- Job: guides a robot brake's locking pin in an aluminium plate, and stops the pin when it is pressed down.
- Datum: the plate's top is z = 0. It can take a hole up to 12 mm wide for this part, which may reach down to z = −6.5: in four of the robot's six joints the plate is only 6.5 mm thick here and lies on the housing. A well for the pin's spring, 5.5 mm wide, goes on below.
- Pin: hardened steel, shank 4.9 mm wide and 8.6 long, head 8 mm wide and 2 high. It slides 2.5 mm.
- Pressed down, the underside of its head must rest at z = −0.3, to pass under a toothed disc at z = 2.2.
- Raised, the head catches the disc at about z = 3: about 35 N sideways, with a knock.
- The pin is lifted by a spring of less than 1 N, so it must not stick. It runs dry.
- 3,600 a year.

The pin is hard and takes side knocks, and aluminium would wear oval under it. A steel bush spreads the load; 42CrMo4 is tough and turns well from bar.

Guiding length matters most, because a short guide would let the pin tilt and jam against its weak spring. The bore is 6 mm long, and the bush ends at z = −6.3, 0.2 mm short of the thinner plate's underside. The raised pin still fills practically all of it: 8.6 mm of shank less 2.5 mm of stroke leaves 6.1. The 5 mm bore gives 0.05 mm a side, free enough to run dry.

The seat is 9.03 mm across, pressed 0.03 mm tight into a 9 mm hole. A flange, 10.2 mm wide and 0.5 thick, sets the height: it lies in a recess 0.8 mm deep, so its top is at z = −0.3, where the pin's head lands. The head's knocks then press the bush onto its shoulder. Seat and bore are turned in one chucking, which keeps them concentric.

CAD program (build123d, mm):

```python
"""Brake bush. Here z = 0 is the flange's underside, which lies 0.8 mm below the plate's top."""

import math
from types import SimpleNamespace
from build123d import *

EDGE = 0.3  # broken edge
BUSH = SimpleNamespace(bore=5, d=9, tight=0.03, length=5.5, seat=7, flange=10.2, t=0.5, sink=0.8, sink_d=10.5)  # guides the brake pin


def chamfered(corners):
    """An outline of (r, z) points; a corner written (r, z, c) is chamfered by c."""
    points = []
    for k, (r, z, *c) in enumerate(corners):
        if not c:
            points.append((r, z))
            continue
        for other in (corners[k - 1], corners[(k + 1) % len(corners)]):
            share = c[0] / math.dist((r, z), other[:2])
            points.append((r + (other[0] - r) * share, z + (other[1] - z) * share))
    return points


def half_section(corners):
    with BuildSketch(Plane.XZ) as section:
        with BuildLine():
            Polyline(*chamfered(corners), close=True)
        make_face()
    return section.sketch


def brake_bush_section():
    bore, seat, flange = BUSH.bore / 2, (BUSH.d + BUSH.tight) / 2, BUSH.flange / 2
    return [(bore, -BUSH.length), (seat, -BUSH.length, EDGE), (seat, 0), (flange, 0), (flange, BUSH.t), (bore, BUSH.t, EDGE)]


with BuildPart() as bush:
    revolve(half_section(brake_bush_section()), Axis.Z)

result = bush.part
```
